Right half of a pistol-shaped pipette controller's housing; 30,000 a year. Datum: seam y = 0, sole z = 0, x rearward; points are (x, z) in mm.
- Left shell: same outline; lip 1.2 high, lying 1.1 to 2.05 under the skin. 2.2 x 13 screws at (4.5, 7.4), (9.7, 74.7), (-7.3, 122.9), (30.8, 100); the last two pass 2.4 thick frame lugs.
- Buttons, 16.0 across: faces at (-35.3, 76.7) and (-30.3, 100.3), sloping 18° down rearward. The valve block behind them pushes back with 10 N.
- Switches, 5.8 thick: (-8.1, 47.1), (4.9, 109.6).
- Pump, 19 wide, with 2 mm foam each side: motor axis through (8, 15.5), leaning 10°.
- Charging socket, 6.4 x 6.5 x 11.5: (17.5, 1); plug push 15 N.
- Speed wheel's 2.8 journal, leaning 35°: (49.5, 97.3).
- Head screw, 2.2 x 13, leaning 18°: (-63.4, 155.7), y = 10.5. It passes the head connector below the shell's ear and the frame above it.
- Head connector and nosepiece, 35.6 across, in the shell's bowl: axis through (-62, 160), leaning 18°. The nosepiece flares out 11.4 down the axis from there.
- Frame: rests on the top edge, an arc of radius 385.5 about (-182.5, -210.9).
- Grip within 55 x 36. Wiped with ethanol.

The shell has to hold everything inside without brackets of its own, so I mould it in ABS and let ribs do the locating. The wall is 2.2 mm. Most ribs are 1.1 mm at their free edge and at most about 1.4 mm at the wall, to keep sink marks faint. Ribs and bosses have 0.6 degrees of draft.

A rebate 1.4 mm deep takes the 1.2 mm lip, so the seam closes before the lip bottoms. Screw heads sit in 4.8 mm wells, 3.5 mm from the seam, which leaves 9.5 mm of each screw beyond it. At the two lugs the bosses stop 1.2 mm short, half the lug's thickness.

The button holes are 16.5 mm, 0.25 mm clear a side. Slotted ribs behind them stop each button's tab and keep it from turning. Ribs behind the valve block and above the socket take the 10 and 15 N on edge. Three ribs press the foam from 2 to 1.4 mm. The head screw passes through an ear 1.5 mm thick, which ties the shell to the head.

The part in build123d (millimetres):

```python
"""Right shell."""

import math
from functools import cache
from build123d import *

DRAFT = 0.6
UP = (Align.CENTER, Align.CENTER, Align.MIN)
BALL_R, NOSE_TILT, BOWL_END, BOWL_BORE = 22, 18, -11.3, 36.1
HEAD = Pos(-62, 0, 160) * Rot(0, NOSE_TILT, 0)
ARC_R = 390
RIM_BOTTOM = -4.5


def on_rim(s, h=0):
    return HEAD * Pos(0, 0, -ARC_R) * Rot(0, math.degrees(s / ARC_R), 0) * Pos(0, 0, ARC_R + h)


GRIP = [(-24.5, -1, 25.3, -1, 16, 0, 2.35, 0), (-23.5, 31.5, 26.2, 29, 15.2, 0.04, 2.25, 0),
        (-20.3, 63.5, 26.5, 54, 14.3, 0.08, 2.15, 0), (-17, 93, 26.3, 71.5, 13.9, 0.1, 2.1, 0),
        (-13.5, 114, 25, 82, 13.7, 0.08, 2.1, 0), (-15.5, 124.5, 34, 91.5, 14.7, 0.08, 2.1, 1),
        (-31, 138.3, 47, 93.3, 17.3, 0.17, 2.2, 3), (-66, 154, 53.5, 91.6, 19.4, 0.25, 2.4, 6),
        (-67.5, 159, 56.2, 94.6, 20.4, 0.26, 2.45, 6.5)]
WALL, RIB, LIP_HIGH, SOLE_ROUND = 2.2, 1.1, 1.2, 1
HEEL = Pos(22, 0, 0) * Rot(0, 34, 0)
LIP_RUNS = [(-37, -13, 7, 58), (13, 37, 8, 84), (-44, -5, 106, 150)]  # from x, to x, from z, to z
WELL_D = 4.8
SCREW_CLEAR = 2.5
SCREW_SEAT = 3.5
LUG_THICK = 2.4
LUGS = [on_rim(66, -13), on_rim(112, -13)]
EAR_WIDE, EAR_THICK, EAR_Y = 9, 1.5, 7.6  # the head screws pass through an ear of each shell
TAIL = on_rim(118)
WHEEL_X = 11
WHEEL_Z = -4.4
SPINDLE_D = 2.8
JOURNAL_LONG = 1.7
HEAD_SCREW_Y = 10.5
BUTTON_HOLE = 16.5
BUTTON_PITCH = 24
STAGGER = 2.5
VALVE = HEAD * Pos(51.1, 0, -71)
FILL = Pos(-STAGGER, 0, BUTTON_PITCH) * Rot(0, 90, 0)
DRAIN = Rot(0, 90, 0) * Rot(0, 0, 180)
STROKE = 10
BUTTON_LONG = 24.2
TAB_WIDE, TAB_THICK, TAB_R = 6, 1.6, 10.6
BARREL_D = 8.6
VALVE_END = 55
PLATE_THICK = 4
LID_THICK = 1.6
BLOCK_END = VALVE_END - STAGGER
SWITCH_SIZE = (12.8, 6.5, 5.8)
SWITCH_HOLE_X = 3.25
SWITCH_OFFSET = 19.7  # the button leaves the roller between its switching point and its stop
SWITCHES = [VALVE * valve * Pos(-SWITCH_OFFSET, 0, along) * Rot(0, 90, 0) * Rot(90, 0, 0)
            for valve, along in ((FILL, 30.6), (DRAIN, 35.1))]  # the drain switch closes later
PUMP = Pos(8, 0, 15.5) * Rot(0, 10, 0) * Location(Plane((0, 0, 0), (0, -1, 0), (-1, 0, 0)))
MOTOR_FLATS = 15.1
STACK = (19, 22)
DIAPHRAGM_SEAT = 1
CHAMBER_THICK = 4.8
COVER_THICK = 2
BRACKET_Z = MOTOR_FLATS / 2
DIAPHRAGM_Z = BRACKET_Z + 6
CHAMBER_Z = DIAPHRAGM_Z + DIAPHRAGM_SEAT
PORT_COVER_Z = CHAMBER_Z + CHAMBER_THICK
FOAM = (16, 9, 2)
SOCKET = Pos(17.5, 0, 1)  # behind the sweep of the pump rod's eye
SOCKET_SIZE = (6.4, 6.5, 11.5)
PLUG_HOLE = 4.6
CASE_SCREWS = [Pos(4.5, 0, 7.4), VALVE * Pos(43.5, 0, BUTTON_PITCH / 2), *LUGS]


def egg(turn, skew, fullness):
    """A point (along, across) of a unit egg-shaped outline."""
    c, s = math.cos(turn), math.sin(turn)
    r = (abs(c) ** fullness + abs(s) ** fullness) ** (-1 / fullness)
    return c * r, s * r * (1 + skew * c * r)


def grip_point(rise, around):
    """The left half of the grip's skin: the guide sections blended as a cubic B-spline."""
    beyond = lambda a, b: [2 * p - q for p, q in zip(a, b)]
    rows = [beyond(GRIP[0], GRIP[1]), *GRIP, beyond(GRIP[-1], GRIP[-2])]
    k = min(int(rise * (len(GRIP) - 1)), len(GRIP) - 2)
    f = rise * (len(GRIP) - 1) - k
    shares = ((1 - f) ** 3, 3 * f**3 - 6 * f**2 + 4, -3 * f**3 + 3 * f**2 + 3 * f + 1, f**3)
    x0, z0, x1, z1, half, skew, fullness, bow = (sum(w * v for w, v in zip(shares, column)) / 6 for column in zip(*rows[k:k + 4]))
    along, across = egg(math.pi * (1.1 * around - 0.05), skew, fullness)
    chord = Vector(x1 - x0, 0, z1 - z0)
    return Vector(x0, -half * across, z0) + chord * (along + 1) / 2 + chord.cross(Vector(0, 1, 0)).normalized() * bow * (1 - along**2)


def inside_skin(stock, point, depth, seed):
    """What lies on the seed's side of a skin, `depth` under it."""
    def sunk(a, b):
        p = point(a, b)
        return p + (point(a + 1e-4, b) - p).cross(point(a, b + 1e-4) - p).normalized() * depth

    skin = Face.make_surface_from_array_of_points([[sunk(i / 48, j / 36) for j in range(37)] for i in range(49)], tol=0.02)
    return next(s for s in split_solids(stock, skin) if s.is_inside(seed))


def split_solids(stock, face):
    return [s for side in stock.split(face, Keep.BOTH) if side for s in ShapeList(side if isinstance(side, list) else [side]).solids()]


def slab(x0, x1, y0, y1, z0, z1):
    return Solid.make_box(abs(x1 - x0), abs(y1 - y0), abs(z1 - z0), Plane((min(x0, x1), min(y0, y1), min(z0, z1))))


def under(h):
    """All that lies under the rim's arc at height h."""
    return HEAD * Solid.make_cylinder(ARC_R + h, 160, Plane((0, -80, -ARC_R), (0, 0, -1), (0, 1, 0)))


def ball(depth):
    return HEAD * Rot(0, 0, 170) * Solid.make_sphere(BALL_R - depth)


@cache
def grip_body(depth):
    """The left half of grip and head bowl, `depth` under the skin. Inner bodies run past the rim."""
    stock = Rot(-DRAFT if depth else 0, 0, 0) * slab(-100, 80, -30, 9, depth, 180) & slab(-100, 80, -30, 0, -1, 180) & under(RIM_BOTTOM + (0.3 if depth else 0))
    return inside_skin(stock, grip_point, -depth, (0, -1, 50)) + (ball(depth) & stock)


def post(d, high, taper=DRAFT):
    """A drafted pin along z, d across at its foot."""
    return Solid.make_cone(d / 2, d / 2 - high * math.tan(math.radians(taper)), high)


def pad(long, wide, high, taper=DRAFT):
    """A drafted block along z, long x wide at its foot."""
    less = 2 * high * math.tan(math.radians(taper))
    return Solid.make_loft([Wire.make_rect(long, wide), Pos(0, 0, high) * Wire.make_rect(long - less, wide - less)], ruled=True)


def turned(points):
    """A solid of revolution about z from (radius, z) corners."""
    return Solid.revolve(Face(Wire.make_polygon([(r, 0, z) for r, z in points])), 360, Axis.Z)


def outward(place, y):
    """At a place, y off the seam, with z toward the left shell's wall."""
    return place * Pos(0, -y, 0) * Rot(90, 0, 0)


def rib(place, x0, x1, z0, z1, y):
    """A rib from the left shell's wall to y off the seam, along x or z of a place."""
    return outward(place * Pos((x0 + x1) / 2, 0, (z0 + z1) / 2), y) * pad(abs(x1 - x0) or RIB, abs(z1 - z0) or RIB, 22, -DRAFT)


def rooted(features):
    """Ribs and bosses, ended inside the shell's wall."""
    return [s for feature in features for s in (feature & grip_body(WALL / 2)).solids()]


def seam_strip(outer, inner, longer):
    """Strips of the seam's face between two depths, for the lip and its rebate."""
    face = lambda depth: grip_body(depth).faces().filter_by(Plane.XZ).sort_by(SortBy.AREA)[-1]
    return [f for x0, x1, z0, z1 in LIP_RUNS for f in ((face(outer) - face(inner)) & slab(x0 - longer, x1, -1, 1, z0 - longer, z1 + longer)).faces()]


def boss_start(place):
    return LUG_THICK / 2 if place in LUGS else 0


def screw_wells():
    return [outward(place, SCREW_SEAT) * post(WELL_D, 20, -DRAFT) for place in CASE_SCREWS]


def switch_posts(spread=0):
    return [Pos((switch * Pos(side * (SWITCH_HOLE_X + spread), 0)).position) for switch in SWITCHES for side in (1, -1)]


def ear(play):
    """The left shell's ear, which lies between connector and frame, in the head's axes."""
    return outward(Pos(0, 0, RIM_BOTTOM), EAR_Y - play) * pad(EAR_WIDE + 2 * play, 2 * EAR_THICK, 16, -DRAFT)


def ear_hole():
    """Upright, as the mould's slide draws it, and long enough for the slanted screw."""
    with BuildPart() as hole:
        with BuildSketch(Plane((HEAD * Pos(0, -HEAD_SCREW_Y, RIM_BOTTOM - EAR_THICK / 2)).position)):
            SlotCenterToCenter(0.6, SCREW_CLEAR - 0.1)
        extrude(amount=2, both=True)
    return hole.part


@cache
def half_shell():
    """What both shells share, drawn as the left one."""
    stack, high, half = PUMP * Rot(0, 90, 0) * Rot(-90, 0, 0), STACK[1] / 2 + 0.8, SWITCH_SIZE[2] / 2
    ribs = [rib(stack, -19, -9, -high, -high, 6), rib(stack, -19, -12, high, high, 7),  # fence round the pump
            rib(stack, 0.8 - BRACKET_Z, 0.8 - BRACKET_Z, -4, 3, 7),
            rib(stack, *[-PORT_COVER_Z - COVER_THICK - 0.8] * 2, -4, 4, 7.8),
            *[rib(stack, -18, -9, z, z, STACK[0] / 2 + 0.7 * FOAM[2]) for z in (-6, 0, 6)],  # press on the foam
            rib(SOCKET, -3.9, -3.9, 0, 9, 0.5), rib(SOCKET, 3.35, 12, 8, 8, 0), rib(SOCKET, -2, 12, 2.8, 2.8, SOCKET_SIZE[1] / 2 + 0.1),
            rib(SOCKET, -0.6, 1, SOCKET_SIZE[2] + 0.15, SOCKET_SIZE[2] + 5, 0),  # takes the plug's push on edge
            rib(TAIL, WHEEL_X - 3.5, WHEEL_X + 5, WHEEL_Z - JOURNAL_LONG, WHEEL_Z - 0.6, 0),  # the wheel's lower bearing
            *[outward(place, half) * post(3.2, 20, -DRAFT) for place in switch_posts(0.6)]]  # the hoses pass between these
    for valve, side in ((FILL, -1), (DRAIN, 1)):
        button, barrel = VALVE * Pos(valve.position), VALVE * Pos(0, 0, valve.position.Z)
        z = side * (TAB_R - 1)
        track = rib(button, 12, BUTTON_LONG + STROKE - 0.5, z, z, 0)  # stops the button's tab and keeps it from turning
        ribs += [track - button * slab(BUTTON_LONG - TAB_THICK, 40, -TAB_WIDE / 2 - 0.25, 1, -20, 20),
                 rib(barrel, *[BLOCK_END - PLATE_THICK - 0.7] * 2, -6, 6, 1.5) - VALVE * valve * Solid.make_cylinder(BARREL_D / 2 + 0.05, 60),
                 rib(barrel, 42.5, 48, 0, 0, BARREL_D / 2 + 0.3), rib(button, VALVE_END + LID_THICK + 0.1, 72, 0, 0, 0)]
    with BuildPart() as shell:
        add(grip_body(0))
        fillet(shell.faces().sort_by(Axis.Z)[0].edges().filter_by(GeomType.BSPLINE), SOLE_ROUND)
        add(grip_body(WALL), mode=Mode.SUBTRACT)
        add(rooted([HEEL * slab(-WALL, 0, -20, 0, -5, 12)]))
        add(HEEL * slab(0, 10, -20, 1, -5, 12), mode=Mode.SUBTRACT)
        add(HEAD * turned([(0, 0), (BOWL_BORE / 2, 0), (BOWL_BORE / 2, BOWL_END), (20.5, BOWL_END), (20.5, -30), (0, -30)]), mode=Mode.SUBTRACT)
        add(rooted([*ribs, HEAD * ear(0) & under(RIM_BOTTOM)]))
        add([ear_hole(), TAIL * Pos(WHEEL_X, 0, WHEEL_Z - JOURNAL_LONG - 0.2) * Solid.make_cylinder(SPINDLE_D / 2 + 0.1, 3)], mode=Mode.SUBTRACT)
        with Locations(VALVE * FILL, VALVE * DRAIN):
            Cylinder(BUTTON_HOLE / 2, 30, align=UP, mode=Mode.SUBTRACT)
        with Locations(SOCKET):
            Box(SOCKET_SIZE[0] + 0.2, SOCKET_SIZE[1] + 0.2, 3, align=UP, mode=Mode.SUBTRACT)
            Cylinder(PLUG_HOLE / 2, 4, mode=Mode.SUBTRACT)
    return shell.part


with BuildPart() as shell:
    add(half_shell())
    add(rooted([outward(place, boss_start(place)) * post(WELL_D + 2.4, 22, -DRAFT) for place in CASE_SCREWS]))
    add(screw_wells(), mode=Mode.SUBTRACT)
    with Locations(*[outward(place, 0) for place in CASE_SCREWS]):
        Cylinder(SCREW_CLEAR / 2, 10, mode=Mode.SUBTRACT)
    extrude(seam_strip(WALL / 2 - 0.1, WALL + 0.1, 0.3), LIP_HIGH + 0.2, dir=(0, -1, 0), mode=Mode.SUBTRACT)

result = shell.part.mirror(Plane.XZ)
```
